- Needed: 50,000 a year, for a hand-held cutter for plastic pipe up to 32 mm. The piece cuts the pipe and carries the moving handle.
- Datum: pivot axis (0, 0), y to the nose, jaw locked shut.
- Pivot: 6.9 mm pin.
- Cradle: radius 21.5 mm about (15, 33.5). The edge must pass its floor at x = -6.5.
- Guide slot: 1.8 mm wide; floor between x = -10.5 and -14 along the cradle.
- Handle: 1.6 mm slit, gripping by M5 screws at (-15, -24.5) and (-15, -45); slit floor near x = -23.
- Motion: 59° open, 1.5° beyond locked. The open stop is a fixed face near (-16, 17), 10.7 mm from the pivot, falling 19° toward +x.
- Loads: 1.14 kN on the edge, 31.7 mm from the pivot; 1.1 and 1.4 kN in opposite directions at the screws.
- Wet, gritty pipe.

A flat piece can be both knife and lever arm. Stainless 420 resists wet and hardens enough to hold an edge. It is pierced and blanked from strip, reamed at the pivot, hardened, then ground and lacquered.

At 1.5 mm it runs freely in the 1.8 mm slot and enters the handle's slit. The edge lies at x = -8, 1.5 mm past the cradle's floor, and runs straight from y = 12 to 56, so it spans the 43 mm cradle. Bevels of 15° a side are ground after hardening.

The tang is 15 mm wide at the nearer screw. With its 5.2 mm hole, 1.4 kN x 20.5 mm over 54 mm³ gives about 530 MPa, well within hardened steel. The tang's shoulder rises 40° toward +x when locked, so after 59° of opening it lies on the stop's 19° fall. Outline corners are rounded for the blanking die.

CAD program (CadQuery, mm):

```python
"""Blade."""

from math import radians, tan
import cadquery as cq

PIVOT_D = 7
BLADE_T, BEVEL = 1.5, 15  # the bevel in degrees a side
EDGE_X, EDGE_FROM, EDGE_TO = -8, 12, 57  # the straight edge, just past the cradle's floor
SHOULDER = 14  # the tang's shoulder, which is the open stop, aims at this y over the pivot
SLOPE = 40  # its slope in degrees, to lie on the fixed stop face when open
TANG = [(-21, -51, 4), (-9, -51, 4), (-7.5, -18, 10), (6, -7, 10)]  # its end and the heel
BLADE = [(15.5, 8.5, 3), (16.5, 58.5, 12), (0, 58.5, 15), (EDGE_X, EDGE_TO, 1),
         *[(x, SHOULDER + x * tan(radians(SLOPE)), 3) for x in (EDGE_X, -26)],
         (-23.5, -14, 3), *TANG]
SCREWS = [(-15, -24.5), (-15, -45)]
TANG_HOLE = 5.2


blade = cq.Workplane("XY").polyline([c[:2] for c in BLADE]).close().extrude(BLADE_T / 2, both=True)
for x, y, radius in BLADE:
    blade = blade.edges("|Z").edges(cq.selectors.NearestToPointSelector((x, y, 0))).fillet(radius)

blade = (
    blade.faces(">Z").workplane(origin=(0, 0, 0))
    .hole(PIVOT_D)
    .pushPoints(SCREWS)
    .hole(TANG_HOLE)
)

bevel = (
    cq.Workplane("XZ", origin=(0, EDGE_FROM, 0))
    .polyline([(EDGE_X, 0), (EDGE_X + BLADE_T / tan(radians(BEVEL)), BLADE_T), (EDGE_X, BLADE_T)])
    .close()
    .extrude(-EDGE_TO)
)

result = blade.cut(bevel).cut(bevel.mirror("XY"))
```
